Two power sockets have to hang beside a round steel flange under a vehicle, where the vehicle's plugs can reach them. Datum: flange axis and underside; r outward, x across, z down; mm.

- Flange: 562 diameter, but in line with the sockets a flat for a valve block cuts its rim back to r 272; the block ends 1 above the underside. The flange can be tapped from below at r 208 and 238.
- Sockets: housings 48 long in x, 42 wide in r, centred at r 327 and 371. Each has four M4 screws on a 32 x 32 pattern, put in from below.
- A 10 mm cable crosses at r 286 and needs a clip with one M5 screw at r 299.5.
- Each socket weighs 0.35 kg and carries eight leads.
- Splashing water.
- 120 a year.

Everything fixes to one plane, so a flat strip does the job: S235 sheet, laser-cut, without a bend.

It is 4.76 thick. That is stiff enough for two light sockets on an overhang of 121 beyond the flange, and it gives an M4 thread nearly seven turns. The threads can therefore be cut straight into the sheet, and nobody has to hold nuts above it, under the vehicle.

The strip is 48 wide, the length of a socket's housing, so the plugs' way at one side and the leads' way at the other stay free. It runs from r 196 to r 393, just past the outer housing. Two M8 screws, 30 apart on its centre line, hold it to the flange and keep it from swinging. The clip's M5 thread lies between flange and sockets. Corners are rounded by 5, and paint protects the sheet from splashes.

The part in build123d (millimetres):

```python
"""Socket panel."""

from math import radians, tan
from typing import NamedTuple
from build123d import *

SCREWS = {4: (0.7, 3.3, 4.5, 8, 7, 3), 5: (0.8, 4.2, 5.5, 10, 8.5, 4), 6: (1, 5, 6.6, 11, 10, 5), 8: (1.25, 6.8, 9, 15, 13, 6),
          10: (1.5, 8.5, 11, 18, 16, 8), 12: (1.75, 10.2, 13.5, 20, 18, 10), 16: (2, 14, 17.5, 26, 24, 14), 20: (2.5, 17.5, 22, 33, 30, 17)}
DRILL_POINT = 0.5 / tan(radians(59))  # length of a 118 degree point for each mm of diameter


class Holes(NamedTuple):
    """Like holes in one face: drilled to core x deep, then tapped, reamed or milled into a slot to d x depth, with a counterbore (sink) and a lead-in."""
    face: Plane
    spots: list
    kind: str
    d: float
    depth: float
    core: float
    deep: float
    through: bool = False
    sink: tuple = (0, 0)
    lead: float = 0
    pitch: float = 0
    slot: tuple = (0, 0)  # overall length, direction


def drilled(face, spots, d, depth, through=True, sink=(0, 0), lead=0):
    return Holes(face, spots, "drill", d, depth, d, depth, through, sink, lead)


def cleared(face, spots, screw, depth, sunk=0):
    return drilled(face, spots, SCREWS[screw][2], depth, sink=(SCREWS[screw][3] if sunk else 0, sunk))


def tapped(face, spots, d, depth, through=0, fine=0, lead=0):
    pitch, core = (fine, d - fine) if fine else SCREWS[d][:2]
    return Holes(face, spots, "tap", d, depth, core, through or depth + round(3 * pitch), bool(through), (0, 0), lead, pitch)


def top(z):
    return Plane.XY.offset(z)


def both(*spots):
    """Each spot and its mirror image across the x axis."""
    return [(x, side * y) for x, y in spots for side in (1, -1)]


def broken(outline):
    """An outline of (r, z) corners; a third number chamfers that corner by so much."""
    points = []
    for before, corner, after in zip([outline[-1], *outline], outline, [*outline[1:], outline[0]]):
        at = Vector(*corner[:2])
        ways = [(Vector(*other[:2]) - at).normalized() * corner[2] for other in (before, after)] if len(corner) > 2 else [Vector()]
        points += [((at + way).X, (at + way).Y) for way in ways]
    return points


def half_section(outline, rounds=()):
    """The sketch of a turned outline; rounds are (r, z, radius)."""
    with BuildSketch(Plane.XZ) as section:
        Polygon(*broken(outline), align=None)
        for r, z, radius in rounds:
            fillet(section.vertices().sort_by_distance((r, z))[0], radius)
    return section.sketch


def turned(outline, rounds=()):
    with BuildPart() as piece:
        revolve(half_section(outline, rounds), Axis.Z)
    return piece.part


def slot_cutter(h):
    """The room of one slot with its lead-in, and of the drilled hole that it is milled from."""
    length, direction = h.slot
    with BuildPart() as cutter:
        add(turned([(0, 0), (h.core / 2, 0), (h.core / 2, -h.deep), (0, -h.deep - (0 if h.through else h.core * DRILL_POINT))]))
        for wider, depth, taper in ((0, h.depth, 0), (2 * h.lead, h.lead, 45)):
            with BuildSketch():
                SlotOverall(length + wider, h.d + wider, rotation=direction)
            extrude(amount=-depth, taper=taper)
    return cutter.part


def sink_holes(*groups):
    """Cuts these Holes into the part that is being built."""
    for h in groups:
        mouth, floor = h.sink if h.sink[0] else (h.d, 0)
        wall = [(0, 0), (mouth / 2 + h.lead, 0), (mouth / 2, -h.lead), (mouth / 2, -floor), (h.d / 2, -floor)] if floor else [(0, 0), (h.d / 2 + h.lead, 0), (h.d / 2, -h.lead)]
        wall += [(h.d / 2, -h.depth), *([(h.core / 2, -h.depth), (h.core / 2, -h.deep)] if h.deep > h.depth or not h.through else [])]
        wall += [(0, -h.deep - (0 if h.through else h.core * DRILL_POINT))]
        cutter = slot_cutter(h) if h.kind == "slot" else turned(list(dict.fromkeys(wall)))
        with Locations(h.face), Locations(*h.spots):
            add(cutter, mode=Mode.SUBTRACT)


TRUNK_D = 10
CLIP_T = 1
CLIP_TAB = 7.3


def clip_loop(cable_d):
    """The middle of a P-clip's loop, from its screw."""
    r = cable_d / 2 + 0.2 + CLIP_T
    return (r + CLIP_TAB, 0, r)


SHEET_T = 4.76
PANEL_W = 48
PANEL_ROOT_R = 196
PANEL_END_R = 393
PANEL_CORNER_R = 5
PANEL_CLIP_R = 286
SOCKET_RADII = (327, 371)
SOCKET_SPOTS = both((16, 16), (-16, 16))
PANEL_SCREWS = cleared(top(SHEET_T), [(0, -208), (0, -238)], 8, SHEET_T)
PANEL_SOCKET_THREADS = tapped(top(SHEET_T), [(x, y - r) for r in SOCKET_RADII for x, y in SOCKET_SPOTS], 4, SHEET_T, SHEET_T)
PANEL_CLIP_THREAD = tapped(top(SHEET_T), [(0, -PANEL_CLIP_R - clip_loop(TRUNK_D)[0])], 5, SHEET_T, SHEET_T)

with BuildPart() as panel:
    with BuildSketch():
        with Locations((0, -PANEL_ROOT_R)):
            RectangleRounded(PANEL_W, PANEL_END_R - PANEL_ROOT_R, PANEL_CORNER_R, align=(Align.CENTER, Align.MAX))
    extrude(amount=SHEET_T)
    sink_holes(PANEL_SCREWS, PANEL_SOCKET_THREADS, PANEL_CLIP_THREAD)

result = panel.part
```
